- Closes the top of an upright oil heater and hangs the whole heater from the frame.
- Datum: the axis and top end of the heater's shell, a 304 tube of 76.1 x 2. The joint must be oil-tight for good.
- Oil leaves upward on the axis, through a tube of 18 outside.
- Frame: two M6 bolts, 69 behind the axis and 18 to either side of it. On each sits a heat-insulating spacer, 18 in diameter and 10 high, whose lower face is 4 above the shell's end.
- Loads: 3 bar inside the shell; about 6 kg of heater, full of oil, hanging on the axis. Don't count on the outlet tube to carry any of it.
- Temperature −25 to 200 °C.
- Make 400 a year.

Lid and hanger can be one flat plate, so I cut both from 4 mm sheet by laser, with all three holes. It is 304, like the shell it is welded to.

The round part is 84.1 mm across, 4 mm more than the shell on every side, which gives a ledge for a fillet weld. The 18.2 mm hole takes the outlet tube. Under 3 bar a plain disc of this size sees about 1.24 x 0.3 x (36 / 4)² = 30 MPa, and roughly twice that at the edge of the hole.

The ear runs back to the two bolts. It is 58 mm wide and ends 11 mm past the bolts' centres, so each 18 mm spacer bears fully with 2 mm to spare. The heater hangs 69 mm in front of the bolts: 59 N x 69 mm bends the ear at its weakest section, through the two 6.6 mm holes, with about 34 MPa. That is low enough for 304 at 200 °C without a rib or a fold.

CAD program (FreeCAD, mm):

```python
"""Heater cap. Closes the shell; the heater hangs by its ear on two insulating spacers under the frame."""

import FreeCAD as App
import Part
from FreeCAD import Vector

CLEAR = {3: 3.4, 4: 4.5, 5: 5.5, 6: 6.6, 8: 9}  # clearance holes, ISO 273 medium
PIPE_D = 18
PIPE_HOLE = PIPE_D + 0.2
STACK_Y = 255  # the shell's axis, measured from the same line as the bolts' HEATER_EAR_Y
HEATER_D = 76.1
HEATER_CAP_T = 4
HEATER_EAR_Y = 324
HEATER_EAR_U = 18


def holes(shape, d, spots):
    """Through holes along z."""
    drills = [Part.makeCylinder(d / 2, HEATER_CAP_T + 2, Vector(x, y, -1)) for x, y in spots]
    return shape.cut(drills)


def pad(w, h, r, z0, z1, at=(0, 0)):
    box = Part.makeBox(w, h, z1 - z0, Vector(at[0] - w / 2, at[1] - h / 2, z0))
    corners = [e for e in box.Edges if abs(e.CenterOfMass.z - (z0 + z1) / 2) < 1e-6]
    return box.makeFillet(r, corners)


def heater_cap_plate(z):
    reach = HEATER_EAR_Y - STACK_Y + 11
    disc = Part.makeCylinder((HEATER_D + 8) / 2, HEATER_CAP_T, Vector(0, 0, z))
    ear = pad(2 * HEATER_EAR_U + 22, reach, 5, z, z + HEATER_CAP_T, (0, reach / 2))
    return disc.fuse(ear).removeSplitter()


cap = heater_cap_plate(0)
cap = holes(cap, PIPE_HOLE, [(0, 0)])
cap = holes(cap, CLEAR[6], [(s * HEATER_EAR_U, HEATER_EAR_Y - STACK_Y) for s in (-1, 1)])

result = cap
Part.show(result)
```
